Base of a sheet-metal draw die's lower half, ten a year: it passes 760 kN from a fixed punch, and 400 kN from a landing blank holder, to the press bolster, and any two of its four lifting points carry the whole lower half, 2,985 kg. Positions are x/y from the centre of its underside: M24 bolts in T-slots at x ±400; 40 mm locating pins at ±700/0; 50 mm cushion pins passing at ±100/±400, ±300/±400, ±700/±200; punch foot 1,090 x 640 at z 170, with M16 screws at ±440/±298, ±140/-298, ±100/298 and 16 mm dowels at -522/-200, 522/230. At z 185 stand ten 60 mm blocks (±632/±268, ±632/0, ±355/±428; two M8 each, 30 apart) and four 30 mm retainers (±487/±440, M16); the holder lands at z 215, keyed by its 70 mm hole at 200/400, guards take M6 at x ±106, ±460, z 142, and 50 mm sling pins lie along x at y ±565, z 125.

Two large loads go straight down, so I want depth and ribs rather than solid metal. Grey iron GJL-300, lost-foam cast, gives both without draft or a lasting pattern, which suits ten a year.

- The body is 180 high and cored from below to z 120. That leaves 40 mm ribs and 50 mm of iron under the punch.
- The punch's seat is a recess 10 deep with 3 mm around the foot, so the dowels alone locate it.
- Bosses for the blocks and retainers stand 5 mm proud, so the raw top around them needs no milling.
- Cushion pins pass through 60 mm holes, 5 mm clear all round.
- The bolts enter open U-slots 36 wide in a 55 mm flange.
- A 50 mm post rises to z 300 and keys the holder.
- Each sling pin has two ears, 70 thick with 72 between them for the sling's eye. On two pins an ear takes 7.3 kN at 80 mm from the wall: 1.5 MPa at its 70 x 180 root.
- Eight 20 mm holes drain oil from the punch.

The model, in build123d:

```python
"""Shoe."""

from build123d import *

SHOE_X, SHOE_Y, SHOE_TOP = 777, 485, 180
FLANGE_Y, FLANGE_T, RIB, RIB_TOP, RIB_TOE, RIB_PITCH = 580, 55, 36, 160, 570, 200
SLOT_X, SLOT_Y, SLOT_W, SLOT_PAD, SLOT_TOP = 400, 534, 36, 76, 60  # for M24 T-bolts in T-slots 28, DIN 650
GRID = SLOT_X / 2  # pitch of the bolster's T-slots, and of its pin holes, which lie midway between them
LOCATOR_D, LOCATOR_DEPTH, LOCATOR_MOUTH, LOCATOR_BOSS = 40, 40, 48, 90  # H7, for the bolster's round and diamond locating pins
EAR_XS, EAR_TOES, EAR_T, EAR_TOP, EAR_R, EAR_CHIN = (600, 742), (630, 610), 70, 190, 72, 50
EYE_Y, EYE_Z, EYE_D = 565, 125, 52
LUG_X, LUG_YS, LUG_TOP = 915, (200, 285), 150
SHOE_CELLS = ([(20, 260), (300, 500), (540, 740)], [(20, 240)]), ([(20, 180), (220, 500), (540, 740)], [(280, 440)])
SHOE_CORE_TOP = 120  # cored from below
BOSS_D, BOSS_TOP, PUNCH_SEAT = 80, 185, 170
KEY_AT = (200, 400)
KEY_D = 50
KEY_TOP = 300
EDGE_R, EAR_EDGE_R, CORE_R = 5, 10, 20
BASE_CHAMFER, CHAMFER = 3, 1  # cast round the bases, and milled on the cut edges that a hand meets
PUNCH_L = 1000
PUNCH_W = 550
PUNCH_R = 45
FOOT_OUT = 45
DRAIN_D = 20
BLOCK_PITCH = 30
END_BLOCK, SIDE_BLOCK = (632, 268), (355, 428)
CUSHION_HOLE = 60
SPOOL_X = 487
SPOOL_Y = 440
GUARD_SCREW_XS, GUARD_SCREW_Z = (-460, -106, 106, 460), 142
METRIC = {6: (1, 10, 5, 6.6, 11), 8: (1.25, 13, 6, 9, 15), 10: (1.5, 16, 8, 11, 18), 12: (1.75, 18, 10, 13.5, 20), 16: (2, 24, 14, 17.5, 26)}
UP, DOWN = (Align.CENTER, Align.CENTER, Align.MIN), (Align.CENTER, Align.CENTER, Align.MAX)
SIDES = (-1, 1)


def four(x, y, z=0):
    """A place and its images in both centre lines."""
    return sorted({(sx * x, sy * y, z) for sx in SIDES for sy in SIDES})


def at_height(places, z):
    return [Pos(x, y, z) for x, y, _ in places]


def upright(x, y, z, nx, ny):
    """A seat on a wall that faces (nx, ny): local z out of the wall, local y up."""
    return Location(Plane((x, y, z), x_dir=(-ny, nx, 0), z_dir=(nx, ny, 0)))


def on(seats, points, lift=0):
    return [seat * Pos(x, y, lift) for seat in seats for x, y in points]


def pair(pitch):
    return [(-pitch / 2, 0), (pitch / 2, 0)]


def block_seats(z):
    ends = four(*END_BLOCK) + four(END_BLOCK[0], 0)
    return [p * Rot(Z=90) for p in at_height(ends, z)] + at_height(four(*SIDE_BLOCK), z)


def under(places, z):
    return [p * Rot(X=180) for p in at_height(places, z)]


SIDE_PIN_XS, SIDE_PIN_Y, END_PIN_X = (0.5 * GRID, 1.5 * GRID), 2 * GRID, 3.5 * GRID
CUSHION_PINS = [p for x in SIDE_PIN_XS for p in four(x, SIDE_PIN_Y)] + four(END_PIN_X, GRID)
LOCATORS = four(END_PIN_X, 0)
PUNCH_SCREWS = [(s * x, y, 0) for x, y in ((440, -298), (440, 298), (140, -298), (100, 298)) for s in SIDES]
PUNCH_DOWELS = [(-522, -200, 0), (522, 230, 0)]
DRAINS = four(140, 120) + four(380, 120)  # from each of the punch's cells
SPOOLS = four(SPOOL_X, SPOOL_Y)
EYE_L = EAR_XS[1] - EAR_XS[0] + EAR_T
EYES = [upright(x, y, EYE_Z, x / abs(x), 0) for x, y, _ in four(EAR_XS[1] + EAR_T / 2, EYE_Y)]
PUNCH_RECESS = PUNCH_L + 2 * FOOT_OUT + 6, PUNCH_W + 2 * FOOT_OUT + 6, PUNCH_R
GUARD_SEATS = [upright(0, s * SHOE_Y, 0, 0, s) for s in SIDES]
GUARD_HOLES = [(x, GUARD_SCREW_Z) for x in GUARD_SCREW_XS]
SHOE_TAPS = [(at_height(PUNCH_SCREWS, PUNCH_SEAT), 16, 28), (at_height(SPOOLS, BOSS_TOP), 16, 42),
             (on(block_seats(BOSS_TOP), pair(BLOCK_PITCH)), 8, 20), (on(GUARD_SEATS, GUARD_HOLES), 6, 12)]
PUNCH_DOWEL = 16, 60, 28  # ISO 8735: diameter, length, depth of its hole in the shoe


def bore(mouths, d, depth):
    with Locations(*mouths):
        Cylinder(d / 2, depth, align=DOWN, mode=Mode.SUBTRACT)


def drill_depth(size, depth):
    return depth + 2 * METRIC[size][0]


def tap(taps):
    for mouths, size, depth in taps:
        bore(mouths, size, depth)
        bore(mouths, size - METRIC[size][0], drill_depth(size, depth))


def countersink(mouths, d, mouth, depth):
    bore(mouths, d, depth)
    with Locations(*mouths):
        Cone(d / 2, mouth / 2, (mouth - d) / 2, align=DOWN, mode=Mode.SUBTRACT)


def box(xs, ys, zs, corner=0, mode=Mode.ADD):
    """A block between limits with its images in both centre lines; upright corners rounded."""
    with BuildPart() as one:
        Box(xs[1] - xs[0], ys[1] - ys[0], zs[1] - zs[0], align=UP)
        if corner:
            fillet(one.edges().filter_by(Axis.Z), corner)
    with Locations(*four(sum(xs) / 2, sum(ys) / 2, zs[0])):
        add(one.part, mode=mode)


def core(cells, zs):
    for xs in cells[0]:
        for ys in cells[1]:
            box(xs, ys, zs, CORE_R, Mode.SUBTRACT)


def make_ear(toe):
    nose = EYE_Y + EAR_R
    with BuildPart() as ear:
        with BuildSketch(Plane.YZ) as side:
            Polygon((SHOE_Y - 30, 0), (toe, 0), (nose, EAR_CHIN), (nose, EAR_TOP), (SHOE_Y - 30, EAR_TOP), align=None)
            fillet(side.vertices().group_by(Axis.X)[-1], EAR_R)
        extrude(amount=EAR_T / 2, both=True)
        fillet([e for e in ear.edges() if e.center().Z > 1 and e.center().Y > SHOE_Y and abs(e.center().X) > 1], EAR_EDGE_R)
    return ear.part


def shoe_casting(stock=0):
    """The shoe before any hole is drilled; stock lies on the faces that are machined."""
    with BuildPart() as shoe:
        box((-SHOE_X, SHOE_X), (-SHOE_Y, SHOE_Y), (0, SHOE_TOP))
        box((-EAR_XS[0], EAR_XS[0]), (-FLANGE_Y, FLANGE_Y), (0, FLANGE_T))
        with BuildSketch(*[Plane.YZ.offset(k * RIB_PITCH) for k in (-1, 0, 1)]):
            Polygon((-RIB_TOE, FLANGE_T), (RIB_TOE, FLANGE_T), (SHOE_Y, RIB_TOP), (-SHOE_Y, RIB_TOP), align=None)
        extrude(amount=RIB / 2, both=True)
        fillet([e for e in shoe.edges() if SHOE_Y + 1 < abs(e.center().Y) and e.center().Z > FLANGE_T + 1], EDGE_R)
        fillet([e for e in shoe.edges() if SHOE_Y - 1 < abs(e.center().Y) and FLANGE_T - 1 < e.center().Z < RIB_TOP + 1 and abs(e.center().X) < EAR_XS[0] - 1
                and (abs(e.center().Y) < SHOE_Y + 1 or e.center().Z < FLANGE_T + 1)], EDGE_R - 1)
        for x, toe in zip(EAR_XS, EAR_TOES):
            with Locations(*[Pos(s * x, 0) * Rot(Z=turn) for s in SIDES for turn in (0, 180)]):
                add(make_ear(toe))
        with BuildSketch(Plane.XZ.offset(-LUG_YS[0])) as lug:
            Polygon((-LUG_X, 0), (-SHOE_X, 0), (-SHOE_X, LUG_TOP), (-LUG_X, LUG_TOP), align=None)
            fillet(lug.vertices().group_by(Axis.X)[0].sort_by(Axis.Y)[-1], CORE_R)
        extrude(amount=LUG_YS[0] - LUG_YS[1])
        fillet([e for e in shoe.edges() if e.center().X < -SHOE_X - 1 and e.center().Z > 1 and e.center().Y in LUG_YS], EAR_EDGE_R)
        chamfer(shoe.faces().sort_by(Axis.Z)[0].edges(), BASE_CHAMFER)
        # Seats for the T-bolts' washers, the bottoming blocks and the spools
        box((SLOT_X - SLOT_PAD / 2, SLOT_X + SLOT_PAD / 2), (SLOT_Y, FLANGE_Y), (BASE_CHAMFER, SLOT_TOP + stock))
        with Locations(*four(SLOT_X, SLOT_Y)):
            Cylinder(SLOT_PAD / 2, SLOT_TOP + stock, align=UP)
        with Locations(*block_seats(SHOE_TOP), *at_height(SPOOLS, SHOE_TOP)):
            Cylinder(BOSS_D / 2, BOSS_TOP + stock - SHOE_TOP, align=UP)
        with Locations((*KEY_AT, SHOE_TOP)):
            Cylinder(KEY_D / 2, KEY_TOP - SHOE_TOP, align=UP)
        with BuildSketch(Plane.XY.offset(PUNCH_SEAT + stock)):
            RectangleRounded(PUNCH_RECESS[0] - 2 * stock, PUNCH_RECESS[1] - 2 * stock, PUNCH_RECESS[2])
        extrude(amount=SHOE_TOP, mode=Mode.SUBTRACT)
        for row in SHOE_CELLS:
            core(row, (0, SHOE_CORE_TOP))
        with Locations(*LOCATORS):
            Cylinder(LOCATOR_BOSS / 2, SHOE_CORE_TOP, align=UP)
        if stock:
            extrude(shoe.faces().group_by(Axis.Z)[0], stock)
    return shoe.part


with BuildPart() as shoe:
    add(shoe_casting())
    with BuildSketch():
        with Locations(*four(SLOT_X, FLANGE_Y)):
            SlotCenterToCenter(2 * (FLANGE_Y - SLOT_Y), SLOT_W, rotation=90)
    extrude(amount=SLOT_TOP, mode=Mode.SUBTRACT)
    # The slots' top edges and mouths are broken
    slots = [e for e in shoe.edges() if abs(abs(e.center().X) - SLOT_X) < SLOT_W / 2 + 1 and abs(e.center().Y) > SLOT_Y - SLOT_W / 2 - 1]
    chamfer([e for e in slots if e.center().Z > BASE_CHAMFER + 1 and abs(e.center().Y) > SLOT_Y or e.center().Z > SLOT_TOP - 1], CHAMFER)
    countersink(EYES, EYE_D, EYE_D + 2 * CHAMFER, EYE_L)
    countersink(under(LOCATORS, 0), LOCATOR_D, LOCATOR_MOUTH, LOCATOR_DEPTH)
    bore(at_height(CUSHION_PINS, BOSS_TOP), CUSHION_HOLE, BOSS_TOP)
    bore(at_height(PUNCH_DOWELS, PUNCH_SEAT), PUNCH_DOWEL[0], PUNCH_DOWEL[2])
    bore(at_height(DRAINS, PUNCH_SEAT), DRAIN_D, PUNCH_SEAT - SHOE_CORE_TOP)
    tap(SHOE_TAPS)

result = shoe.part
```
